Three joints of a robot arm are driven by belts from servos with a 60 mm square flange, and each servo needs a carrier that lets the belt be tensioned. The servo has a 50 mm pilot, 2.5 mm high, and four M4 threads on a 70 mm circle at 45°. It hangs through a window in a casting, 63 mm long and 61 mm wide. From the motor's axis, with x as the tensioning direction, the casting has M4 threads at (0, ±34.5) and (38, ±23). The motor must shift by 1 mm each way. It weighs up to 1.7 kg, and its peak torque of 3.8 N m pulls the belt with 200 N. The place is dry, under a cover. 3,000 a year.

A flat plate does this job: the motor is screwed to it from one side, and the plate is clamped to the casting round the window. Laser-cut S235 needs no tooling and no machining, and zinc keeps it from rusting.

It is 3 mm thick, so the 2.5 mm pilot doesn't stand out of its face. The pilot enters a 50.3 mm opening, which centres the motor, and four 4.5 mm holes take its screws.

The four fixing holes are slots, 4.5 mm wide and 6.5 mm long, which gives the 2 mm of travel. They lie outside the window on its two long sides and beyond one end, so the screws clamp the plate where there is metal under it. The outline just wraps these holes with rounded corners of R6.5, and at the other end it stops 1 mm inside the window's edge. Over all it measures 75 × 79 mm.

The model, in CadQuery:

```python
"""Large motor plate."""

import cadquery as cq

CLEAR = {4: 4.5}
FRAME_SCREW = 4
PILOT = 50
PCD = 70
TENSION = 2
PLATE = 3  # motor plates

PLATE_PLAN = [(-24, -24), (0, -33), (38, -23), (38, 23), (0, 33), (-24, 24)]
PLATE_CORNER = 6.5
PLATE_SLOTS = [(0, -34.5), (0, 34.5), (38, -23), (38, 23)]
PLATE_SCREW = 4

result = (
    cq.Workplane("XY")
    .polyline(PLATE_PLAN)
    .close()
    .offset2D(PLATE_CORNER, "arc")
    .extrude(PLATE)
    .faces(">Z")
    .workplane(origin=(0, 0, 0))
    .hole(PILOT + 0.3)
    .polarArray(PCD / 2, 45, 360, 4)
    .hole(CLEAR[FRAME_SCREW])
    .pushPoints(PLATE_SLOTS)
    .slot2D(TENSION + CLEAR[PLATE_SCREW], CLEAR[PLATE_SCREW])
    .cutThruAll()
)
```
